- One of four parallel wires that form the coil on a stator tooth. The motor has 24 of this hand, so 1.2 million are needed a year.
- Datum: the motor's axis and the core's end nearest the mounting face.
- The tooth is 2.4 mm wide over its epoxy coat and 15.4 mm long along the axis. Its free flank runs from 8.3 to 14.3 mm radius.
- Neighbouring teeth stand at 30° and carry equal coils, so each coil owns half a slot.
- Seven turns. Seen from the propeller, the wire first runs up the anticlockwise flank. Start and finish both lie at the datum end.
- This is the innermost wire; the other three follow it outward and need equal room.
- Coil ends may stand 2 mm beyond the bare core at the far end, 2.4 mm at the datum end.
- Current 9.8 A rms for 3 s, from 60 °C; insulation good for 200 °C.

Half a slot is a wedge, and the turns have to follow it. The strand is 0.4 mm copper with 0.02 mm of enamel, wound directly on the coated tooth. It runs in three lanes, at 8.6, 10.6 and 12.6 mm radius; each 2 mm lane holds four wires at 0.5 mm pitch.

Three turns lie against the tooth and the other four build up outside them, 0.6 mm a layer. The third layer stays out of the innermost lane. There the slot's middle is only 8.6 × tan 15° = 2.3 mm from the tooth's centre line, and that layer would lie at 2.6 mm.

Over the core's ends the wires cross in four levels of 0.44 mm. The highest ends 1.92 mm from the bare core, inside both limits. Bends start at 0.4 mm radius and open by 0.3 mm with each layer.

At 9.8 A the density is 78 A/mm². That heats the copper by about 43 K/s when hot, so 3 s ends near 190 °C.

CAD program (CadQuery, mm):

```python
"""Coil strand CW. One of the four parallel strands of a coil."""

import math

import cadquery as cq

CORE_L = 15
TOOTH_W = 2
COAT = 0.2  # epoxy on the ends and in the slots
WIRE_D = 0.4
ENAMEL_T = 0.02  # polyesterimide under polyamide-imide, class 200, IEC 60317-13 grade 2
STRANDS = 4
STRAND_PITCH = 0.5
LAYER_STEP = 0.6  # across the slot
LEVEL_STEP = WIRE_D + 2 * ENAMEL_T  # over the ends of the tooth
COIL_X = 8.6  # axis to the innermost strand
WIRE_R, BEND_STEP = 0.4, 0.3  # bend of the first layer over the tooth's edge, and what each layer adds
TURNS = [((0, 0), 0, (0, 0), 0), ((1, 0), 0, (1, 0), 0), ((2, 0), 0, (2, 0), 1), ((2, 1), 1, (1, 1), 1),
         ((1, 1), 2, (2, 1), 2), ((2, 2), 3, (2, 2), 3), ((1, 2), 3, (0, 1), None)]


def in_slot(place, flank, z):
    """The innermost strand of a lane and layer, on one flank (1 or -1) of the tooth that lies along x."""
    lane, layer = place
    return cq.Vector(COIL_X + lane * STRANDS * STRAND_PITCH, flank * (TOOTH_W / 2 + COAT + WIRE_D / 2 + layer * LAYER_STEP), z)


def over(level):
    """How far a wire of this level lies from the core's end."""
    return COAT + WIRE_D / 2 + level * LEVEL_STEP


def strand_path(hand):
    """The corners of one strand from its start to its finish, and the radius of each bend; z = 0 is the core's near end."""
    bend = lambda place, level: WIRE_R + min(place[1], level) * BEND_STEP
    corners, radii = [in_slot(TURNS[0][0], hand, 0)], []
    for (down, far, back, near), following in zip(TURNS, TURNS[1:] + [None]):
        corners += [in_slot(down, hand, CORE_L + over(far)), in_slot(back, -hand, CORE_L + over(far))]
        radii += [bend(down, far), bend(back, far)]
        if following:
            corners += [in_slot(back, -hand, -over(near)), in_slot(following[0], hand, -over(near))]
            radii += [bend(back, near), bend(following[0], near)]
    return corners + [in_slot(TURNS[-1][2], -hand, 0)], radii


def bent_wire(corners, radii):
    """The line through the corners, with each of its right angles rounded to its radius."""
    edges, start = [], corners[0]
    for before, corner, after, radius in zip(corners, corners[1:], corners[2:], radii):
        u, v = (before - corner).normalized(), (after - corner).normalized()
        enter, leave = corner + u * radius, corner + v * radius
        middle = corner + (u + v) * (radius * (1 - math.sqrt(0.5)))
        edges += [cq.Edge.makeLine(start, enter), cq.Edge.makeThreePointArc(enter, middle, leave)]
        start = leave
    edges.append(cq.Edge.makeLine(start, corners[-1]))
    return cq.Wire.assembleEdges(edges)


corners, radii = strand_path(1)
result = (
    cq.Workplane("XY", origin=corners[0].toTuple())
    .circle(WIRE_D / 2)
    .sweep(bent_wire(corners, radii), transition="transformed")
)
```
